Behind an underwater vehicle's tail, this part spaces a flooded motor 26 mm from the neck's end face (the datum) and carries a propeller guard that must take 100 N from above. Neck and motor mount each have a 40 mm face and a 24.9 mm pilot 2 mm long, joined by M3 screws on a 17 mm radius at 45, 135, 225 and 315 degrees; the guard has sockets 8.4 mm wide from 30 to 41 mm aft, ending 47.05 mm from the axis at top and sides and 44 mm at the bottom, with M3 screws at 35.5 mm in the first three. A loose cup with a 24.8 mm flange, 22.3 mm aft, must be kept from moving forward, a 22 mm connector has to pass through on assembly, the space inside must flood and drain, and 60 are made a year.

Ring, arms and sockets' tongues in one piece would be slow to mill, so it is printed in PA12 on its axis.

The bore is 25.2 mm and fits both pilots. Near its aft end it narrows to 23 mm: this ledge stops the cup's flange, yet lets the 22 mm connector through with 0.5 mm a side.

Four struts, 6 mm thick and at the root 13 mm long along the axis, lean aft from the ring to the guard. If only the two level ones bend, each takes 50 N at about 27 mm along its slope. Square to that slope the strut is only 9 mm wide, so it bends at about 30 MPa, against about 45 MPa for PA12. Each ends in an 8 mm tongue. Three tongues have heat-set M3 inserts, and the lowest is cut to 43.7 mm for its shallower socket.

Holes of 4 mm at top and bottom, with 3 mm ones beside them further aft, let air out and water through. The neck screws pass right through the ring's wall.

CAD program (CadQuery, mm):

```python
"""Strut collar. Stands between neck and motor mount; four struts reach out to the guard's lugs. It is open right through, and draws off over the motor's plug. z = 0 is the neck's end face; z points aft and y up."""

from math import cos, radians, sin
import cadquery as cq

NOSE_L = 480
FLANGE_L = 5
TUBE_L = 510
CONE_L = 140
COLLAR_L = 26
MOUNT_T = 4
TUBE_X = NOSE_L + FLANGE_L
CONE_X = TUBE_X + TUBE_L
NECK_X = CONE_X + CONE_L
MOUNT_X = NECK_X + COLLAR_L
GUARD_X = MOUNT_X + MOUNT_T
CLEAR = {2.5: 2.7, 3: 3.4, 4: 4.5}  # ISO 273 clearance holes
INSERT_D, INSERT_L = 4, 4  # M3 heat-set insert
EDGE = 0.4
NECK_R = 20
PILOT_R = 12.5
WELL_R = 11
NECK_SCREW_R = 17
NECK_SCREW_ANGLES = (45, 135, 225, 315)
END_PLAY = 0.1
STRUT_T, STRUT_RUN, STRUT_CHORD, STRUT_ANGLES, TONGUE_W, TONGUE_R, TONGUE_L = 6, 20, 13, (0, 90, 180, 270), 8, 47, 11
LUG_SCREW = 5.5
FOOT_FLOOR = 44
CUP_FLANGE = 22.3
CUP_SEAT_R, CUP_SEAT_L = WELL_R + 0.5, 2  # the collar's ledge for that cup, which lets the motor's plug pass
FLOOD_D, FLOOD_Z, RINSE_D, RINSE_Z, RINSE_SPREAD = 4, 4.5, 3, 18.5, 27  # holes above and below flood, vent and drain the plug's room


def polar(r, angle):
    return r * cos(radians(angle)), r * sin(radians(angle))


def outline(points):
    """A closed outline through corners (z, r)."""
    return cq.Workplane("ZX").polyline(points).close()


def turned(body, angle):
    """The body turned about the collar's axis."""
    return body.rotate((0, 0, 0), (0, 0, 1), angle)


def cross_hole(d, z):
    """A bar up and down right through the collar."""
    return cq.Workplane("XZ", origin=(0, 0, z)).circle(d / 2).extrude(NECK_R + 1, both=True)


TONGUE_TOPS = (TONGUE_R, TONGUE_R, TONGUE_R, FOOT_FLOOR - 0.3)  # the lowest is shorter, for the guard's shallower bottom socket

guard, bore, seat = GUARD_X - NECK_X, PILOT_R + 0.1, CUP_FLANGE - END_PLAY
root = guard - STRUT_RUN - 2

part = outline([(0, PILOT_R + 0.5), (0, NECK_R), (COLLAR_L, NECK_R), (COLLAR_L, PILOT_R + 0.5), (COLLAR_L - EDGE, bore),
                (seat, bore), (seat, CUP_SEAT_R), (seat - CUP_SEAT_L / 2, CUP_SEAT_R), (seat - CUP_SEAT_L, bore), (EDGE, bore)]
               ).revolve(360, (0, 0, 0), (1, 0, 0))

part = part.cut(cross_hole(FLOOD_D, FLOOD_Z))
for way in (-1, 1):
    part = part.cut(turned(cross_hole(RINSE_D, RINSE_Z), way * RINSE_SPREAD))

strut = (
    outline([(root, NECK_R - 3), (guard + 1, 41), (guard + TONGUE_L - 1, 41), (root + STRUT_CHORD, NECK_R - 3)])
    .extrude(STRUT_T / 2, both=True)
    .edges().filter(lambda e: e.Length() > 25)
    .fillet(2.2)
)
for angle, top in zip(STRUT_ANGLES, TONGUE_TOPS):
    tongue = outline([(guard, 40), (guard, top), (guard + TONGUE_L - 0.8, top), (guard + TONGUE_L, top - 0.8), (guard + TONGUE_L, 40)]
                     ).extrude(TONGUE_W / 2, both=True)
    part = part.union(turned(strut, angle)).union(turned(tongue, angle))

insert_hole = (
    cq.Workplane("YZ", origin=(TONGUE_R + 0.5, 0, guard + LUG_SCREW))
    .circle(INSERT_D / 2)
    .extrude(-(INSERT_L + 2))
)
for angle in STRUT_ANGLES[:3]:
    part = part.cut(turned(insert_hole, angle))

neck_screws = (
    cq.Workplane("XY")
    .pushPoints([polar(NECK_SCREW_R, angle) for angle in NECK_SCREW_ANGLES])
    .circle(CLEAR[3] / 2)
    .extrude(COLLAR_L)
)
result = part.cut(neck_screws)
```
